- Soft tyre for all four wheels of a household floor robot. Two wheels drive; two only roll.
- Wheel rim: 22 across and 11 wide. A bead round its middle is 0.7 high, 2.0 wide at the foot and 1.4 at the top.
- Rolling diameter: 30 mm.
- Each driven tyre carries about 2.3 N and should grip with about 1.6 N on wood, tile and laminate.
- When the robot is blocked, one driven tyre is scrubbed round a point 23 mm to its side, so contact should stay near the tyre's middle.
- It must go on by hand or with a simple cone, without glue, and leave no marks.
- 400,000 a year.

A grip of 1.6 N under 2.3 N needs a friction of 0.7, which a soft TPE can reach on clean hard floors. It is injection-moulded and needs no curing.

The bore is 21.4 on a 22 rim, so the tyre holds itself by about 3 % of stretch. A groove in the bore takes the rim's bead. Getting over the 23.4 bead stretches the bore by 9 %, easy for this material.

The tread is crowned: full 30 mm across only in the middle 3 mm, falling by 0.8 in radius towards the rounded edges. On a hard floor the contact therefore stays close to the middle plane. Twenty-eight grooves on each side give edges for strips and rugs. Each is 1.0 wide and 1.3 deep beside the middle, widens to 1.2 outward and runs out to nothing at the rounded edge. They stop short of the middle and leave a rib 1.6 wide all round, so the tyre rolls smoothly. At 12 mm it covers the rim's edges by 0.5.

The part in CadQuery (millimetres):

```python
"""Tyre."""

import cadquery as cq

DRAFT = 1.0
WHEEL_D = 30
RIM_D = 22
TYRE_W = 12
TYRE_STRETCH = 0.6
TREADS = 28

rim, r, half = (RIM_D - TYRE_STRETCH) / 2, WHEEL_D / 2, TYRE_W / 2
side = [(rim + 0.7, 0.7), (rim, 1), (rim, half), (r - 0.8, half), (r, 1.5)]
tyre = (
    cq.Workplane("XZ")
    .polyline(side + [(x, -z) for x, z in side[::-1]])
    .close()
    .revolve(360, (0, 0, 0), (0, 1, 0))
    .faces(">Z or <Z")
    .edges(cq.selectors.RadiusNthSelector(-1))
    .fillet(1.5)
)

groove = (
    cq.Workplane("XY", origin=(0, 0, -half))
    .center(r - 0.2, 0)
    .rect(2.4, 1.2)
    .extrude(half - 0.8, taper=DRAFT)
)
for tread in (groove, groove.mirror("XY")):
    solid = tread.val()
    tyre = tyre.cut(
        cq.Workplane("XY")
        .polarArray(0, 180 / TREADS, 360, TREADS)
        .eachpoint(lambda loc: solid.moved(loc))
    )

result = tyre
```
